Three cables and an air tube, a bundle of about 11.7 mm, run up a robot's turning axis and twist 170° either way. Their lower end must be held still, on that axis, by a bought lined clip.

- Datum: the turning axis, at the height of the carriage web's underside.
- The web is 10 mm thick, its middle 52 mm from the axis. Its underside has two M3 threads, 8 deep, 7 mm either side of the radial line through the axis.
- The clip's eye has a bore of 11 and a wall of 1.8, and is centred on the axis. Its flat ear lies tangent to the eye on the web's side, with an M4 hole 13 mm to one side of the axis and 4 mm below the datum.
- Load: weight and twist of the lines, a few newtons.
- The clip is closed on the harness first; holder and harness are then screwed up from below.
- 300 a year.

The job is to reach from the web to the axis and offer the clip a vertical face. An 8 mm arm milled from 6061-T6 plate does both without a fold or a joint.

The end face stands 5.5 + 1.8 = 7.3 mm from the axis, which puts the clip's eye on centre. Its M4 thread, 10 mm deep, lies 13 mm to the side. The arm is therefore 18 mm wide on that side at its tip and tapers to 11 mm at the root.

Two 3.4 mm holes, 14 mm apart, take M3 screws from below. Being spaced across the arm, they stop the twisting lines from turning it. With 14 mm screws, 6 mm enters the web. Outline and holes come from two set-ups, and the clip's thread is drilled in a jig.

The part in build123d (millimetres):

```python
"""Web holder."""

from collections import namedtuple
from functools import cache
from build123d import *

CLEARANCE = {2: 2.4, 3: 3.4, 4: 4.5, 5: 5.5, 8: 9}
Clip = namedtuple("Clip", "piece bore width wall ear reach screw")
COLUMN_CLIP = Clip("P-clip 11", 11, 12, 1.8, 1.6, 13, 4)
WEB_Y = 52
HOLDER_T, HOLDER_Y, HOLDER_SCREWS, HOLDER_EDGE, HOLDER_POST = 8, (-11, 18), 14, 3.5, 10
UP = (0, 0, 1)
FLIP = Rot(180, 0, 0)
IN_FACE = (Align.CENTER, Align.CENTER, Align.MAX)
CUT = Mode.SUBTRACT


def from_below(points, z=0):
    return [Pos(x, y, z) * FLIP for x, y in points]


def drill(places, d, depth):
    """Holes into the face at each place; a tapped one has its thread's size."""
    with Locations(*places):
        Cylinder(d / 2, depth, align=IN_FACE, mode=CUT)


def block(xs, ys, zs, mode=Mode.ADD):
    with Locations((sum(xs) / 2, sum(ys) / 2, sum(zs) / 2)):
        Box(*(abs(b - a) for a, b in (xs, ys, zs)), mode=mode)


def prism(sketch, z0, z1, mode=Mode.ADD):
    extrude(Pos(0, 0, z0) * sketch, z1 - z0, dir=UP, mode=mode)


def rounded(points, r):
    with BuildSketch() as s:
        Polygon(*points, align=None)
        fillet(s.vertices(), r)
    return s.sketch


SIDES = (-1, 1)


def holder_screws(reach, z):
    return from_below([(reach, s * HOLDER_SCREWS / 2) for s in SIDES], z)


def holder_clip(rise=0):
    """The seat on a holder's end of the clip whose eye stands at the origin."""
    return Plane((COLUMN_CLIP.bore / 2 + COLUMN_CLIP.wall, COLUMN_CLIP.reach, rise - HOLDER_T / 2), x_dir=(0, -1, 0), z_dir=(-1, 0, 0)).location


def line_holder(reach, rise=0):
    """Carries a lined clip on its end. The end can rise above the arm; here it does not."""
    seat = holder_clip(rise)
    end, root, (near, far) = seat.position.X, reach + HOLDER_EDGE, HOLDER_Y
    with BuildPart() as p:
        prism(rounded([(end, near), (root, near), (root, -near), (end + HOLDER_POST, far), (end, far)], 2), -HOLDER_T, rise)
        if rise:
            block((end + HOLDER_POST, root), HOLDER_Y, (0, rise), CUT)
        drill(holder_screws(reach, -HOLDER_T), CLEARANCE[3], HOLDER_T)
        drill([seat], COLUMN_CLIP.screw, HOLDER_POST)
    return p.part


@cache
def make_web_holder():
    return line_holder(WEB_Y)


result = make_web_holder()
```
